Two 6007 bearings (35 × 62 × 14 mm, sealed) carry each drive wheel's hub, and their inner rings need to be held apart on its 35 mm seat. A second ring, 8 mm long, already parts the outer rings in the housing, so the inner gap must match it. The stack of inner rings lies between a shoulder and a circlip and turns with the hub at up to 150 rpm.

Touch only the inner rings, which are about 44 mm across at their faces; the seals begin there. The piece goes on by hand between the two bearings during assembly, in a closed and greased space. We need 600 a year.

The length is settled by the outer ring: 8 mm. Any difference between the two could load the balls sideways, so the length matters as much as the two end faces. Turning gives the faces flat and parallel, but an 8 mm length without a tolerance may come out 0.2 mm off either way, and two such rings could differ by 0.4 mm, where the bearings have only about 0.1 mm of end play. Both rings must therefore be turned to 8 ±0.02 mm, which keeps them within 0.04 mm of each other. I take C45 tube, blackened against rust in storage.

The bore is 35.2 mm, so the spacer slides over the 35 mm seat and leaves centring to the bearings. Outside it is 42 mm, 1 mm clear of the seals all round. Chamfers of 0.5 mm on every edge keep burrs off the bearing faces and leave a flat 2.4 mm wide. The bearings' own bore edges are rounded by at least 1 mm, so the faces touch from 37 to 41 mm across, a band 2 mm wide at most.

The model, in FreeCAD:

```python
"""Hub spacer."""

import FreeCAD as App
import Part
from FreeCAD import Vector

LEAD_IN = 0.5  # chamfer of bores and shaft ends
HUB_BEARING = (35, 62, 14)  # 6007
HUB_SPACER = 8

outside = Part.makeCylinder((HUB_BEARING[0] + 7) / 2, HUB_SPACER)
inside = Part.makeCylinder((HUB_BEARING[0] + 0.2) / 2, HUB_SPACER)
spacer = outside.cut(inside)
spacer = spacer.makeChamfer(LEAD_IN, [e for e in spacer.Edges if isinstance(e.Curve, Part.Circle)])

result = spacer
Part.show(result)
```
